- Job: joins the two side frames of an open battery rack at top and bottom, front and rear. One part must serve all these places.
- The side frames' inner faces are 450 mm apart.
- Datum: x from mid-span, y inward from the rack's outer face, z from the beam's outer (top or bottom) face.
- Corner plates bolt to the outer face at x ±207, y 15.9.
- Angle brackets bolt to the opposite face at x ±211, y 11.
- A wall tab bolts to the outer face at x 0, y 14.
- All bolts are M6, put in from outside and tightened to about 6.7 kN. No hand reaches behind them.
- Load: 125 N horizontally from the wall tab.
- Room: 46 mm in z, because cables pass beyond; 47 mm in y.
- Dry room; 24,000 a year.

The outside load is small: 125 N at mid-span of 450 mm gives 14 N m. The bolts decide the wall, because nothing can hold a nut inside. I take S235 rectangular tube with a 4 mm wall and tap it directly. Four turns of M6 offer about π × 6 × 4 × 0.75 = 57 mm², so 6.7 kN gives 118 MPa of shear, under the steel's 136. A 2 mm wall would see twice that and strip.

The tube is 41.3 × 31.8 mm, a size that stays inside the 46 × 47 mm room. It is sawn square to 450 mm, then drilled and tapped in a jig; there is no bending or welding. The end holes lie mirrored about mid-span, so the same beam turns round for front and rear, top and bottom. The middle hole passes through both walls.

The part in build123d (millimetres):

```python
"""Cross beam. Tube between the side frames: y from the rack's outer face, z from its top or underside."""

from build123d import *

RACK_W = 530
RACK_D = 602
FRAME_D = 594
POST_W = 40
OPENING = RACK_W - 2 * POST_W
CROSS_H, CROSS_D = 13 / 8 * IN, 5 / 4 * IN
CROSS_WALL, CROSS_R = 4, 4.5  # four turns of M6, which bear 12 kN
CROSS_BRACKET_HOLE = 14
CROSS_BRACKET_Y = 11
GUSSET_HOLES = ((POST_W / 2, 18), (POST_W / 2, 74), (58, CROSS_D / 2))  # from the rack's corner
TAB_HOLE = 22


def span(size, middle=0):
    return middle - size / 2, middle + size / 2


def bosses(plane, points, d, height, mode=Mode.ADD, taper=0):
    """Round bosses that stand on a plane."""
    with BuildSketch(plane) as circles:
        with Locations(*points):
            Circle(d / 2)
    extrude(circles.sketch, height, taper=taper, mode=mode)


def holes(plane, points, d, depth):
    bosses(plane, points, d, depth, Mode.SUBTRACT)


with BuildPart() as piece:
    with BuildSketch(Plane.YZ):
        with Locations((CROSS_D / 2, CROSS_H / 2)):
            RectangleRounded(CROSS_D, CROSS_H, CROSS_R)
            RectangleRounded(CROSS_D - 2 * CROSS_WALL, CROSS_H - 2 * CROSS_WALL, CROSS_R - CROSS_WALL, mode=Mode.SUBTRACT)
    extrude(amount=OPENING / 2, both=True)
    inset, y = GUSSET_HOLES[2]
    holes(Plane.XY, [(x, y) for x in span(RACK_W - 2 * inset)], 6, CROSS_WALL)
    holes(Plane.XY, [(0, TAB_HOLE - (RACK_D - FRAME_D))], 6, CROSS_H)
    holes(Plane.XY.offset(CROSS_H), [(x, CROSS_BRACKET_Y) for x in span(OPENING - 2 * CROSS_BRACKET_HOLE)], 6, -CROSS_WALL)

result = piece.part
```
